- End closure of a drone's battery box; both ends of both boxes, so 144 a year.
- The box is a rectangular tube, 76 × 64 mm outside, wall 1.5 mm, outer corners 3 mm.
- Two M3 screws come through its top wall, 28 mm each side of the middle and 3.5 mm from the end.
- Inside, a 3 kg battery pack ends 10.5 mm from the tube's end; the cap keeps it from sliding, up to 3 g.
- Outside, a fixed stop stands 2.25 mm beyond the tube's end.
- Seal: a closed-cell foam ring, 2 mm thick and 3 mm wide. Rain must stay out.
- Light, and it shouldn't conduct, being next to a 44 V pack.

An acetal plug, milled from plate, insulates, takes up hardly any water and holds an M3 thread. At 144 a year a mould wouldn't pay.

The plug is 72.7 × 60.7 mm, which leaves 0.15 mm a side in the tube. It reaches in 10 mm, so the pack has 0.5 mm of play at each end. A lip 2 mm thick covers the tube's end and just clears the outer stop.

The last 3 mm are stepped down to leave 1.35 mm all round. The 2 mm foam is squeezed there by a third, which seals without much force. The screws lie at 3.5 mm, outside the seal, so their holes need no sealing.

A pocket from the inside leaves a 2 mm floor and takes out half of the weight. It sits 4 mm below centre: the top wall is then 13 mm thick for the 7.5 mm threads, and the other walls are 5 mm. Corners of 7 mm let a large cutter clear it quickly.

The model, in build123d:

```python
"""Box cap."""

from collections import namedtuple
from build123d import *

PITCH = {3: 0.5, 4: 0.7, 5: 0.8, 6: 1.0, 8: 1.25}
CASE_W = 76
CASE_H = 64
CASE_WALL = 1.5
CASE_R = 3
PLUG_L, PLUG_LIP, PLUG_SCREW, PLUG_PLAY = 10, 2, 28, 0.15
SEAL_W = 3
SEAL_ROOM = 1.35
Y = Vector(0, 1, 0)
Hole = namedtuple("Hole", "at along d depth kind", defaults=["drill"])  # kind: drill, flat, ream or tap


def section(*points):
    """Half of a round piece, as (radius, z) points."""
    with BuildSketch(Plane.XZ) as sketch:
        with BuildLine():
            Polyline(*points, close=True)
        make_face()
    return sketch.sketch


def drilled(hole):
    """Diameter and depth that the drill leaves before tap or reamer."""
    if hole.kind == "tap":
        return hole.d - PITCH[hole.d], hole.depth + 2 * PITCH[hole.d]
    if hole.kind == "ream":
        return hole.d - 0.2, hole.depth + 0.6
    return hole.d, hole.depth


def drill(holes):
    """Cuts holes into the piece being built."""
    for hole in holes:
        d, depth = drilled(hole)
        point = 0 if hole.kind == "flat" else 0.3 * d
        steps = [(hole.d / 2, hole.depth)] + [(d / 2, hole.depth), (d / 2, depth)] * (d < hole.d)
        profile = section((0, 0), (hole.d / 2, 0), *steps, (0, depth + point))
        revolve(Plane(hole.at, z_dir=hole.along).location * profile, Axis(hole.at, hole.along), mode=Mode.SUBTRACT)


PLUG_W, PLUG_H = (size - 2 * CASE_WALL - 2 * PLUG_PLAY for size in (CASE_W, CASE_H))
PLUG_TAPS = [Hole((s * PLUG_SCREW, PLUG_H / 2, (PLUG_L - SEAL_W) / 2), -Y, 3, 7.5, "tap") for s in (1, -1)]


def plug_pocket():
    with BuildSketch() as sketch:
        with Locations((0, -4)):
            RectangleRounded(PLUG_W - 10, PLUG_H - 18, 7)
    return sketch.sketch


def seal_seat():
    """The plug's inner end, stepped down for the gasket; the screws lie outside it."""
    with BuildSketch() as sketch:
        RectangleRounded(CASE_W - 2 * CASE_WALL - 2 * SEAL_ROOM, CASE_H - 2 * CASE_WALL - 2 * SEAL_ROOM, 0.3)
    return sketch.sketch


with BuildPart() as cap:
    with BuildSketch():
        RectangleRounded(CASE_W, CASE_H, CASE_R)
    extrude(amount=-PLUG_LIP)
    with BuildSketch():
        RectangleRounded(PLUG_W, PLUG_H, CASE_R)
    extrude(amount=PLUG_L - SEAL_W)
    extrude(seal_seat(), PLUG_L)
    extrude(plug_pocket(), PLUG_L, mode=Mode.SUBTRACT)
    drill(PLUG_TAPS)

result = cap.part
```
